This closes the top of a hollow signal column, 160 x 150 mm outside, and carries the truck's navigation laser.

- Origin: the middle of the column's top.
- The laser and the block beneath it weigh about 2 kg. They are held from below by four M5 screws at x = ±28, y = ±28.
- The column's top has a frame inside it, with M5 threads at x = ±66, y = ±61 and an opening of 130 x 120 mm.
- Fitters reach through that opening to the nuts of the lamps, so the cap has to come off with the laser still on it.
- The laser's lead leaves sideways, above the cap.
- The truck brakes at 1.4 m/s². Dry hall, 40 a year.

The cap is a lid and a mounting plate in one. It is a flat piece of 3 mm DC01, 164 x 154 mm, laser-cut and powder-coated. It overhangs the column by 2 mm all round, which hides the joint and gives fingers an edge to lift.

Two sets of four 5.5 mm holes keep the jobs apart. The inner set, 56 mm square, holds the laser from below. The outer set goes into the frame's threads from above. Undoing the outer four lifts cap and laser off together, and the laser keeps its place on the cap.

Braking puts only 2 × 1.4 = 3 N on the laser, so 3 mm is ample over the 130 x 120 mm opening. The lead leaves above, so the cap needs no cable hole. The corners have a 4 mm radius.

The part in CadQuery (millimetres):

```python
"""Column cap."""

import cadquery as cq

COLUMN_HALF = 80
COLUMN_FRONT = -355
COLUMN_BACK = -205
COLUMN_T = 3
CAP_SCREWS = [(x, y) for x in (-66, 66) for y in (-61, 61)]
LASER_SCREWS = [(x, y) for x in (-28, 28) for y in (-28, 28)]
CLEAR = {3: 3.4, 4: 4.5, 5: 5.5, 6: 6.6, 8: 9, 10: 11, 12: 13.5, 16: 17.5}  # ISO 273 clearance holes

result = (
    cq.Workplane("XY")
    .box(
        2 * COLUMN_HALF + 4,
        COLUMN_BACK - COLUMN_FRONT + 4,
        COLUMN_T,
        centered=(True, True, False),
    )
    .edges("|Z")
    .fillet(4)
    .faces(">Z")
    .workplane(origin=(0, 0, COLUMN_T))
    .pushPoints(LASER_SCREWS + CAP_SCREWS)
    .hole(CLEAR[5])
)
```
